- One of two rails along the sides of a robot's load deck.
- Datum: the rail's middle, lengthwise; the rails are 352 mm apart.
- Legs, 20 mm square, are welded under it at ±253 mm. Cross tubes, 20 mm square, are welded to its inner side at 0 and ±253 mm.
- A deck plate lies on top, held by four M4 screws at ±65 and ±195 mm. They can be reached from above only.
- Lifting lugs are welded to the inner side at -212 and +58 mm, with the eye 25 mm from the rail. Each may lift 540 N.
- Worst load: 60 kg on the deck's outer edge, which puts 670 N on one rail at mid-length.
- 20 mm of height is free between legs and deck.
- 300 a year, indoors.

With legs only at its ends, the rail is a beam over 506 mm. At mid-length it sees 670 x 506 / 4 = 85 N m. A 20 x 20 x 2 mm tube with rounded corners has a section modulus of about 740 mm³, so the stress is 115 MPa, less than half of S235's yield, and it sags about 1 mm. The closed section also resists the twist from the lifting lugs, which an open angle would not do well.

Sawn square tube needs no forming and gives flat faces for every weld. The rail is 526 mm long, so that it covers both end legs fully.

A 2 mm wall is too thin for a good M4 thread, and there is no access for nuts. Four 6 mm holes in the top wall take rivet nuts instead. They lie away from mid-length, where the bending is greatest.

CAD program (FreeCAD, mm):

```python
"""Deck rail; z runs along it from its middle, and +y is up, toward the deck."""

import FreeCAD as App
import Part
from FreeCAD import Vector

TUBE = 20
TUBE_WALL = 2
TUBE_R = 2.5
FRAME_X, CROSS_YS = 176, (-191, 62, 315)
DECK_PITCH = 130
DECK_SCREWS = [(s * FRAME_X, CROSS_YS[1] + k * DECK_PITCH) for s in (1, -1) for k in (-1.5, -0.5, 0.5, 1.5)]
RIVET_NUT_HOLE = 6
RAIL_L = CROSS_YS[2] - CROSS_YS[0] + TUBE


def rounded_bar(width, radius, length):
    """Square bar along z, about its middle, with its long edges rounded."""
    bar = Part.makeBox(width, width, length, Vector(-width / 2, -width / 2, -length / 2))
    return bar.makeFillet(radius, [e for e in bar.Edges if e.BoundBox.ZLength > length / 2])


def square_tube(length):
    """Along z, about its middle."""
    outer = rounded_bar(TUBE, TUBE_R, length)
    inner = rounded_bar(TUBE - 2 * TUBE_WALL, TUBE_R - TUBE_WALL, length)
    return outer.cut(inner)


holes = [
    Part.makeCylinder(RIVET_NUT_HOLE / 2, TUBE / 2, Vector(0, 0, y - CROSS_YS[1]), Vector(0, 1, 0))
    for x, y in DECK_SCREWS
    if x > 0
]

result = square_tube(RAIL_L).cut(holes)
Part.show(result)
```
